- Closes the back of the reducer that bends a robot's wrist, and keeps its grease in and water out (IP67).
- Datum: the reducer's flange face, 228 mm across; heights run outward.
- The reducer stands out of it: 176 mm across up to 14 mm, then an end plate 160 mm across up to 17 mm.
- An O-ring lies in the flange face, in a groove from 180.4 to 186.4 mm diameter.
- Five M8 x 40 screws on a 202 mm circle, the first toward the tool. They pass the flange, and their threads start 14 mm below the datum.
- The reducer is greased through a hole at the centre, shut by an M12 x 1.5 taper plug, 10 mm long.
- It hangs 1.3 m from the elbow's drive, which has little torque to spare. Knocks from fixtures are likely.
- 4,000 a year.

Weight at the wrist costs torque at the elbow, so I choose aluminium over iron. The shape is a plain dish without undercuts, and at 4,000 a year a metal mould pays. A356 pours well in it.

The dish is 224 mm across and 33 mm high. Its inside clears the reducer's body by at least 0.8 mm and the end plate by about 3 mm. The rim starts at 179.3 mm, just inside the O-ring's groove, so its faced surface covers the ring fully.

The top is 12 mm thick. That bears knocks and gives the plug 10 mm of thread below a 2 mm spot face.

The screws' heads sink into 14 mm counterbores and bear on 12 mm of metal. With the flange's 14 mm, 26 mm are clamped, and 14 mm of each screw hold in the iron. The outer edge is well rounded, so it slides off an obstacle, and tumbling takes off the burrs.

The model, in FreeCAD:

```python
"""Wrist cover. z = 0 is the wrist's centre: the datum, the reducer's flange face, lies at z = -141, heights run toward -z, and the tool is toward +y."""

import math
import FreeCAD as App
import Part
from FreeCAD import Vector

STOCK = 3  # machining stock on castings
CLEAR = 9
HEAD = 13  # ISO 4762


def polar(r, angle):
    return r * math.cos(math.radians(angle)), r * math.sin(math.radians(angle))


def circle(r, count, start=0):
    return [polar(r, start + 360 * k / count) for k in range(count)]


def spun(profile):
    """Revolves corners (r, z) or (r, z, radius) about the z axis."""
    points = [Vector(p[0], 0, p[1]) for p in profile]
    face = Part.Face(Part.makePolygon(points + points[:1]))
    solid = face.revolve(Vector(0, 0, 0), Vector(0, 0, 1), 360)
    for r, z, radius in [p for p in profile if len(p) > 2]:
        edges = [e for e in solid.Edges if isinstance(e.Curve, Part.Circle)
                 and abs(e.Curve.Radius - r) < 1e-3 and abs(e.Curve.Center.z - z) < 1e-3]
        solid = solid.makeFillet(radius, edges)
    return solid


FLANGE = -141
BOLT_SEAT = -153
CHEEK_R = 112
COVER_TOP = -174
COVER_PLUG = COVER_TOP + 2

rim_z = FLANGE + STOCK
cover = spun([(0, COVER_TOP), (88, COVER_TOP, 12), (CHEEK_R - 0.8, -158, 8), (CHEEK_R, rim_z),
              (89.8, rim_z), (89, -156, 4), (79, COVER_TOP + 12, 6), (0, COVER_TOP + 12)])

# The rim's face
cuts = [Part.makeCylinder(CHEEK_R + 2, 6, Vector(0, 0, FLANGE))]

# Sunk cap screws
for x, y in circle(101, 5, 90):
    cuts.append(Part.makeCylinder((HEAD + 1) / 2, 20, Vector(x, y, BOLT_SEAT - 20)))
    cuts.append(Part.makeCylinder(CLEAR / 2, 12.5, Vector(x, y, BOLT_SEAT)))

# A spot-faced grease port, M12 x 1.5 for a plug, at the major diameter
cuts.append(Part.makeCylinder(9, 8, Vector(0, 0, COVER_PLUG - 8)))
cuts.append(Part.makeCylinder(6, 13, Vector(0, 0, COVER_PLUG)))

for cut in cuts:
    cover = cover.cut(cut)

result = cover
Part.show(result)
```
